A rubber suction cup's neck is stretched over a flanged metal stem, and this ring keeps the neck from spreading and slipping off while the cup carries up to 1 kg. Measured up from a step on the neck, which is 12 mm across, the collar is 4 mm high and 9.6 mm across once on its stem, with three lugs of 56 degrees each that begin 1.5 mm up and reach 10.4 mm across at 1.9 mm. For a cup change the ring must come off the collar by hand and fit around a hexagon 8 mm over its corners, or pass a 9.3 mm flange and wait on 4.4 mm of bare stem; 20,000 are needed a year, for indoor use and fitting with soapy water.

The inside does the work. A rib of 9.6 mm closes on the collar and catches under the lugs by 0.4 mm a side, and it still passes the 9.3 mm flange with 0.15 mm a side. Above it the bore is 10.4 mm, which gives the lugs just their room.

The rib has a cone on both sides. The lower one opens to 10.4 mm over 1.1 mm and rides down over the lugs. The upper one flares at 45 degrees, so that fingers can lift the ring off again.

The ring is 4 mm high: level with the collar's top, and short enough for the 4.4 mm of bare stem. It is 13.6 mm outside with 0.8 mm bevels. It is turned from brass bar in two set-ups and nickel plated, which suits the wet fitting.

The part in build123d (millimetres):

```python
"""Large lock ring."""

from typing import NamedTuple
from build123d import *

class Ring(NamedTuple):
    d: float
    h: float
    bevel: float
    bore: float
    rib: float  # bore and height of the inner step that catches under the cup's lugs
    rib_h: float

    @property
    def bore_z(self):
        """The rib flares to the bore at 45 degrees, so that fingers can lift the ring over the lugs."""
        return self.rib_h + (self.bore - self.rib) / 2


RING_LARGE = Ring(d=13.6, h=4, bevel=0.8, bore=10.4, rib=9.6, rib_h=1.5)  # rib
RING_LEAD_IN, RING_LEAD_IN_H = 0.4, 1.1  # a cone that rides over the lugs
RING_EDGE = 0.15


def turned_section(corners, rounded=()):
    """A half section through corners (diameter, z); rounded lists (corner, radius)."""
    with BuildSketch(Plane.XZ) as half:
        with BuildLine():
            Polyline([(d / 2, z) for d, z in corners], close=True)
        make_face()
        for (d, z), radius in rounded:
            fillet(half.vertices().sort_by_distance((d / 2, z, 0))[0], radius)
    return half.sketch


ring = RING_LARGE

with BuildPart() as part:
    with BuildSketch():
        Circle(ring.d / 2)
    extrude(amount=ring.h)
    chamfer(part.edges().filter_by(GeomType.CIRCLE), ring.bevel)
    revolve(turned_section([(0, 0), (ring.rib + 2 * RING_LEAD_IN, 0), (ring.rib, RING_LEAD_IN_H), (ring.rib, ring.rib_h), (ring.bore, ring.bore_z),
                            (ring.bore, ring.h - RING_EDGE), (ring.bore + 2 * RING_EDGE, ring.h), (0, ring.h)]), Axis.Z, mode=Mode.SUBTRACT)

result = part.part
```
